- The top end of a helicopter's hollow rotor shaft. It drives the upper hub.
- Datum: the hub's middle plane, with z up along the shaft.
- Below, it is welded to a 42CrMo4 tube of 54.8 mm outside and 45 mm bore that ends at z -80. A bearing of 55 mm bore passes over the head and the weld from above.
- The hub has a 50 mm bore from z -37 to 23. A collar with the same bore sits under it, down to z -58. Both are driven by two opposite keys, 8 × 7 × 50 mm, centred at z -20.
- A ring nut, M50 × 1.5 and 10 mm high, holds the hub down.
- Two 10 mm control rods pass through at x 9, y -8 and at x -9, y 8. Each swings up to 3 mm further from the x axis.
- It carries 318 N m of torque and up to 1.2 kN m of bending.
- 30 a year.

The keys and the rods compete for the same metal. A 50 mm seat with a 40 mm bore has a 5 mm wall, and a key seat 4 mm deep would leave 1 mm. So the head is solid from z -70 to 20, under the whole length of the keys and on past the lower shoulder, with two 16 mm holes for the rods. The holes sit 2 mm further out than the rods, on the side to which these swing.

The keys alone would let the solid part end at z -50. That would leave a bored ring just above the lower shoulder, 50 mm outside and 40 mm inside, where the rod holes also nick the bore by 1.5 mm: 1.2 kN m / 6,860 mm³ = 175 MPa. Tempered 42CrMo4 bears that well as a steady load, but the bending reverses at every turn, and a sharp corner at z -58 would raise the stress there about 2.7 times, to 470 MPa, where the ground steel endures some 340 MPa. So the solid part reaches down to z -70, and the corner has an undercut of 1 mm radius, 0.2 mm deep, which the grinding wheel needs too. That gives 1.2 kN m / 8,790 mm³ = 137 MPa, and about 2.2 times as much, 300 MPa, in the corner. The undercut is polished after tempering, so that it endures as much as the ground steel.

The undercut's radius reaches 0.8 mm out over the shoulder, so the collar's designer is asked for a 1 mm chamfer at the foot of its bore. The shoulder's own edge is broken by only 0.2 mm, which leaves the collar a seat 1.2 mm wide.

A spigot 20 mm long and 44.8 mm across centres the head in the tube for welding. The weld sees 1.2 kN m / 8,810 mm³ = 136 MPa if it is fused through the tube's whole wall. For that the head's edge has a bevel of 30°, 4 mm deep, and the tube's designer is asked for the same on the tube's end. Even then it won't bear the full bending endlessly, so the welded shaft needs a life limit, set by fatigue tests, before it flies. The shoulder at z -58 seats the collar, and the thread starts above the hub. It is turned from bar. The seats are ground after welding and tempering, which would otherwise leave them out of true. The weld is ground flush with the tube, as the bearing has only 0.1 mm of room all round.

The model, in OpenSCAD:

```openscad
// Mast head.

$fn = 96;

UPPER_HUB_Z = 1630;
TRUNNION_H = 46;
TRUNNION_NECK = 14;
MAST_D = 55;
MAST_WALL = 5;
MAST_SEAT = 50;
MAST_BORE = 40;
MAST_RELIEF = 54.8;
HEAD_WEB = [-70, 20];  // solid under the keys and past the lower shoulder
UNDERCUT = [1, 0.2, 2.5];  // in the corner under the collar: radius, depth, length
WELD_BEVEL = [30, 4];  // angle and depth; the tube's end needs the same
KEY = [8, 7, 4];
ROD_X = 9;
ROD_Y = 8;
COLLAR_H = 21;
edge = 0.5;
eps = 0.01;

// A DIN 6885 seat in a shaft along z.
module key_seat(d, z, length, angle = 0, size = KEY) {
    width = size[0];
    depth = size[2];
    rotate([0, 0, angle])
        translate([d / 2 - depth, 0, z])
            rotate([0, 90, 0])
                linear_extrude(depth + 2)
                    slot_face(length, width);
}

module slot_face(length, width) {
    hull()
        for (side = [-1, 1])
            translate([side * (length - width) / 2, 0])
                circle(d = width);
}

UPPER_KEY_Z = -20;
MAST_TO = UPPER_HUB_Z - 80;
COLLAR_DROP = TRUNNION_H / 2 + TRUNNION_NECK + COLLAR_H;

// Corners of a relief and a thread of 1.5 pitch.
function thread_end(d, start, length) = [
    [d / 2, start - 2],
    [d / 2 - 1.2, start - 2],
    [d / 2 - 1.2, start + 1],
    [d / 2, start + 1],
    [d / 2, start + length - 1],
    [d / 2 - 1, start + length]
];

ROD_HOLES = [for (side = [1, -1]) [side * ROD_X, -side * (ROD_Y + 2)]];

top = TRUNNION_H / 2;
joint = MAST_TO - UPPER_HUB_Z;
spigot = MAST_D / 2 - MAST_WALL - 0.1;
bore = MAST_BORE / 2;
shoulder = -COLLAR_DROP;
radius = UNDERCUT[0];
depth = UNDERCUT[1];
length = UNDERCUT[2];
lean = WELD_BEVEL[0];
deep = WELD_BEVEL[1];
root = MAST_SEAT / 2 - depth;

// Half section from [radius, z] corners.
module section() {
    polygon(concat(
        [
            [0, HEAD_WEB[0]],
            [bore, HEAD_WEB[0]],
            [bore, joint - 20],
            [spigot - edge, joint - 20],
            [spigot, joint - 20 + edge],
            [spigot, joint],
            [MAST_RELIEF / 2 - deep, joint],
            [MAST_RELIEF / 2, joint + deep * tan(lean)],
            [MAST_RELIEF / 2, shoulder - 0.2],
            [MAST_RELIEF / 2 - 0.2, shoulder]
        ],
        // fillet in the corner under the collar
        [for (a = [270:-7.5:180])
            [root + radius + radius * cos(a), shoulder + radius + radius * sin(a)]],
        [
            [root, shoulder + length - 4 * depth],
            [MAST_SEAT / 2, shoulder + length]
        ],
        thread_end(MAST_SEAT, top, 10),
        [
            [bore, top + 10],
            [bore, HEAD_WEB[1]],
            [0, HEAD_WEB[1]]
        ]
    ));
}

difference() {
    rotate_extrude() section();

    for (p = ROD_HOLES)
        translate([p[0], p[1], joint - 20 - eps])
            cylinder(d = 16, h = top + 30 - joint + 2 * eps);

    for (angle = [0, 180])
        key_seat(MAST_SEAT, UPPER_KEY_Z, 50, angle);
}
```
